At the rewinder, an edge sensor has to travel with the winding carriage, which shifts 15 mm each way at 20 mm/s. Design the arm between them.

Coordinates are from the winding axis, x to the right and z up, on the carriage's flat rear face. That face reaches x 140 and z ±50, and is aluminium that can be tapped. A guide bore, 40 across, opens in it at x 100, z 0; the bar inside always stays below the face. A gearbox bush, 26 across, occupies x 93, z -37.

The sensor sits at x 332, z 235. Its 40 mm flange lies against the arm's front, with two M4 screws 28 apart on a line leaning 14° clockwise from upright. They need 8 mm of thread. A 12 mm tail passes to the rear. The sensor weighs 0.4 kg, and its head is 335 mm in front of the arm. It reads across the film, so slow droop is harmless, but it must not work loose. Dry, indoors; 6 a year.

All the interfaces lie in one plane, so a flat plate is enough: 8 mm S235, laser-cut, with no bends. The two M4 holes are drilled 3.3 and tapped, being too small to laser in this thickness.

Eight millimetres gives the M4 screws their full thread. A diagonal band about 50 wide runs from the carriage to the sensor. The overhanging head puts 3.9 N x 0.335 m = 1.3 N m into it, about 2 N/mm². Over the 286 mm from the nearer screw, the head droops less than 0.3 mm, and not in the direction it reads.

The foot starts at x 114, 8 mm clear of the gearbox bush. Two M8 screws hold it at x 128, 70 apart, so the arm can't pivot as the carriage reverses. The sensor's tail has a 12.5 hole, and the tapped pair lies at the 14° lean, which sets the sensor's angle at assembly.

CAD program (FreeCAD, mm):

```python
"""Sensor arm. The rewinder carries its edge sensor, and so follows the film's edge.

The arm is drawn about the winding axis in x and z. y is counted from the machine's door faces, so the carriage's rear face is at y 715.
"""

import math
import FreeCAD as App
import Part
from FreeCAD import Vector

WALL, WALL_T = 465, 25  # the backplate's front face and thickness
BACK = WALL + WALL_T
FACE = 200
GEAR_MODULE = 3
GEAR_TEETH = 56
GEAR_SLANT = 29
GEAR_CENTRES = GEAR_MODULE * GEAR_TEETH
ROLLER = {1: (2146, 450), 2: (1897, 597), 3: (1816, 427), 4: (1473, 427), 5: (1390, 660), 6: (770, 660), 7: (695, 297), 8: (612, 450),
          9: (534, 538), 10: (450, 880), 11: (252, 962), 12: (443, 990), 13: (1560, 1148), 14: (1830, 1178), 15: (1984, 1193),
          16: (3110, 1296), 17: (3385, 1317), 18: (3533, 1306), 19: (4660, 1197), 20: (4925, 1170), 21: (5065, 1163), 22: (6186, 1022),
          24: (6107, 790), 25: (6026, 642), 26: (5887, 769), 27: (5809, 480), 28: (5732, 769), 29: (5418, 769), 30: (5285, 544), 31: (5026, 450)}
ROLLER[23] = (ROLLER[24][0] + GEAR_CENTRES * math.sin(math.radians(GEAR_SLANT)), ROLLER[24][1] - GEAR_CENTRES * math.cos(math.radians(GEAR_SLANT)))
WINDERS = (1, 31)
CARRIAGE_0 = BACK + 25
GUIDE_X = 100
CARRIAGE_1 = CARRIAGE_0 + FACE
SENSOR_ARM_T, SENSOR_ARM_SCREWS = 8, [(GUIDE_X + 28, z) for z in (-35, 35)]
EDGE_SENSORS = ((1857, 512, 0), (5358, 685, 14))  # x, z, lean
ARM_FLANGE = 40
Y = Vector(0, 1, 0)


def prism(corners, start, end):
    """Extrudes a polygon through (x, z, radius) along y, with its corners round."""
    points = [Vector(x, start, z) for x, z, radius in corners]
    solid = Part.Face(Part.makePolygon(points + points[:1])).extrude(Y * (end - start))
    for x, z, radius in corners:
        middle = Vector(x, (start + end) / 2, z)
        edges = [e for e in solid.Edges if e.CenterOfMass.distanceToPoint(middle) < 0.01]
        solid = solid.makeFillet(radius, edges)
    return solid


def holes(spots, d, start, end):
    return [Part.makeCylinder(d / 2, end - start, Vector(x, start, z), Y) for x, z in spots]


def rewind_sensor():
    """Where it lies from the rewinder's axis."""
    return tuple(sensor - winder for sensor, winder in zip(EDGE_SENSORS[1], ROLLER[WINDERS[1]]))


def flange_screws(flange):
    return [(0, s * (flange / 2 - 6)) for s in (-1, 1)]


(x, z), left, right = rewind_sensor(), GUIDE_X + 14, GUIDE_X + 50
arm = prism([(left, -50, 5), (right, -50, 5), (right, 15, 20), (x + 34, z, 10), (x, z + 34, 10), (left, 55, 20)], CARRIAGE_1, CARRIAGE_1 + SENSOR_ARM_T)
lean = App.Rotation(Vector(0, 0, 1), -EDGE_SENSORS[1][2])
turned = [lean.multVec(Vector(u, v, 0)) for u, v in flange_screws(ARM_FLANGE)]
screws = [(x + spot.x, z + spot.y) for spot in turned]
arm = arm.cut(
    holes(SENSOR_ARM_SCREWS, 9, CARRIAGE_1, CARRIAGE_1 + SENSOR_ARM_T)
    + holes([(x, z)], 12.5, CARRIAGE_1, CARRIAGE_1 + SENSOR_ARM_T)
    + holes(screws, 4, CARRIAGE_1, CARRIAGE_1 + SENSOR_ARM_T)  # M4, drawn at the thread's diameter: leave out of the laser's file, drill 3.3 and tap
)

result = arm
Part.show(result)
```
